An aileron servo hangs on a removable cover under the left wing of a survey drone. This part holds that cover in the 1 mm lower skin.

Datum: the cover's outer face, under the servo shaft; x toward the tip, y aft, z into the wing, in mm.
- Cover: x −40 to 9, y −31 to 17, 1.5 thick. Its holes are at x −37.2 and 6.2, y −26 and 12, for 2.2 x 6.5 tapping screws.
- Servo and brackets: x −34 to 0, y −28 to 14, up to z 11.5. They must pass through with the cover.
- Skin: its inner face lies about 0.3 outside the cover's face at the aft edge, and 3.4 outside it in front. Its opening is 49.8 x 48.8, 0.4 larger than the cover all round.
- Spar web: 22 aft of the shaft at its nearest.

The pushrod loads the servo with up to 59 N fore and aft, at x 2.5 and z −10.5. Quantity: 40 a year.

The 59 N must go from four small screws into a thin skin. A ring round the opening does that. Its rim on the skin is only 2.6 mm wide; it comes to 540 mm², and 59 N shears the glue at 0.11 N/mm² on average. The pushrod pulls 18 mm outboard of the ring's middle, which raises this to about 0.18 N/mm² at the outboard corners, still little for epoxy. PA12 powder printing suits its stepped, skin-shaped form at 40 a year, and it stays unpainted for bonding.

The ring is 55 x 54 mm, and its aft edge stays 2 mm clear of the spar web. A 38 x 43 mm opening lets servo and brackets through with 0.5 mm to spare at their ends. The cover lies in a recess 0.4 mm larger all round.

Above the cover's seat the ring is 5.5 mm thick. A 6.5 mm screw has 5 mm left after the cover, so it gets its full grip in 1.8 mm pilot holes. The pushrod pulls 18 mm outboard of the screws' middle, so the two outer screws carry about 22.5 N each in shear, and the two inner ones 10 N. It also pulls 12 mm below the seat, which adds a pull of about 9 N on each of two screws.

The underside is trimmed to the skin's inner face all round, less 0.1 mm for the glue. Along the front that face lies 3.4 to 3.9 mm outside the datum: a ring that ended at z −3 would leave a gap of 0.4 to 0.9 mm there. So its block starts at z −5, and the trim shapes the whole rim.

CAD program (FreeCAD, mm):

```python
"""Left servo frame, in the wing's coordinates: from the trailing edge at the root, x along the span, y aft, z up.
The brief's datum lies at (627.6, -174.6, -3.5), its axes turned by about 2 degrees."""

import FreeCAD as App
import Part
from FreeCAD import Vector

GLUE = 0.1
WING_FOIL = (0.12, 0.04, 1.05)
ROOT_CHORD, TIP_CHORD, PANEL = 313, 192, 1325
SKIN_T = 1
AILERON_AT = 0.68
HINGE_DEPTH = 1.5
ARM_L = 17
HORN_Y = 10
COVER_X, COVER_Y, COVER_T, SHAFT_Z, LUG_Y = (-40, 9), (-31, 17), 1.5, 6.5, (-25, 11)
COVER_HOLES = [(x, y) for x in (-37.2, 6.2) for y in (-26, 12)]
AILERON_LINK = (625, 103, -20.5, -1.2)
X = Vector(1, 0, 0)
Z = Vector(0, 0, 1)


def block(xs, ys, zs):
    return Part.makeBox(xs[1] - xs[0], ys[1] - ys[0], zs[1] - zs[0], Vector(xs[0], ys[0], zs[0]))


def curve(points):
    spline = Part.BSplineCurve()
    spline.interpolate(Points=points, Parameters=[float(k) for k in range(len(points))])
    return spline.toShape()


def foil(t, chord, shape, inset=0):
    """A point of a NACA four-digit section whose trailing edge is the origin; t runs from -1 (lower edge) over 0 (nose) to 1."""
    if inset:
        along = (foil(t + 1e-4, chord, shape) - foil(t - 1e-4, chord, shape)).normalize()
        return foil(t, chord, shape) + along.cross(X) * inset
    thick, camber, edge = shape
    u = t * t
    half = 5 * thick * chord * (0.2969 * abs(t) - 0.126 * u - 0.3516 * u ** 2 + 0.2843 * u ** 3 - 0.1036 * u ** 4) + edge * u
    line = camber * chord * ((0.8 * u - u * u) / 0.16 if u < 0.4 else (0.2 + 0.8 * u - u * u) / 0.36)
    return Vector(0, (u - 1) * chord, line + (half if t > 0 else -half))


def wing_chord(x):
    return ROOT_CHORD + (TIP_CHORD - ROOT_CHORD) * x / PANEL


def wing_point(x, part, side=1, inset=0):
    return foil(side * part ** 0.5, wing_chord(x), WING_FOIL, inset) + X * x


def section(x, inset, start, end, steps=12):
    """The closed outline between two parts of the chord."""
    ts = [start ** 0.5 + (end ** 0.5 - start ** 0.5) * k / steps for k in range(steps + 1)]
    upper = [foil(t, wing_chord(x), WING_FOIL, inset) + X * x for t in ts]
    lower = [foil(-t, wing_chord(x), WING_FOIL, inset) + X * x for t in reversed(ts)]
    return Part.Wire([
        curve(lower),
        Part.makeLine(lower[-1], upper[0]),
        curve(upper),
        Part.makeLine(upper[-1], lower[0]),
    ])


def wing_body(x0, x1, inset, start, end):
    return Part.makeLoft([section(x, inset, start, end) for x in (x0, x1)], True, True)


def servo_cover(point, part, link):
    """The place of a servo's cover, in its panel's coordinates."""
    station, length, depth, tilt = link
    start, along = point(0, part) - Z * HINGE_DEPTH, (point(100, part) - point(0, part)).normalize()
    aft = Z.cross(along).normalize()
    line = App.Placement(start, App.Rotation(along, aft, along.cross(aft), "XYZ"))  # X along the hinge, Y aft, Z toward the hinged skin
    servo_arm = App.Placement(
        Vector(station / along.x, HORN_Y - length, depth + SHAFT_Z - ARM_L),
        App.Rotation(X, tilt),
    )
    return line * servo_arm * App.Placement(Vector(0, 0, ARM_L - SHAFT_Z), App.Rotation())  # its outer face, under the servo's shaft


LINING = SKIN_T + GLUE  # how far ribs and spars lie inside the outer surface


def servo_bay_rim():
    return block((COVER_X[0] - 3, COVER_X[1] + 3), (COVER_Y[0] - 3, COVER_Y[1] + 3), (-5, SHAFT_Z + 0.5))  # starts past the skin's inner face, to which it is trimmed


def servo_bay():
    recess = block((COVER_X[0] - 0.4, COVER_X[1] + 0.4), (COVER_Y[0] - 0.4, COVER_Y[1] + 0.4), (-5, COVER_T))
    opening = block((-34.5, 3.5), (LUG_Y[0] - 3.5, LUG_Y[1] + 3.5), (0, 12))
    screws = [Part.makeCylinder(1.8 / 2, 8, Vector(x, y, 0)) for x, y in COVER_HOLES]
    return [recess, opening, *screws]


def make_left_servo_frame():
    frame = servo_bay_rim()
    for tool in servo_bay():
        frame = frame.cut(tool)
    frame = frame.transformed(servo_cover(wing_point, AILERON_AT, AILERON_LINK).toMatrix())
    return frame.common(wing_body(AILERON_LINK[0] - 60, AILERON_LINK[0] + 30, LINING, 0.1, 0.6))


result = make_left_servo_frame()
Part.show(result)
```
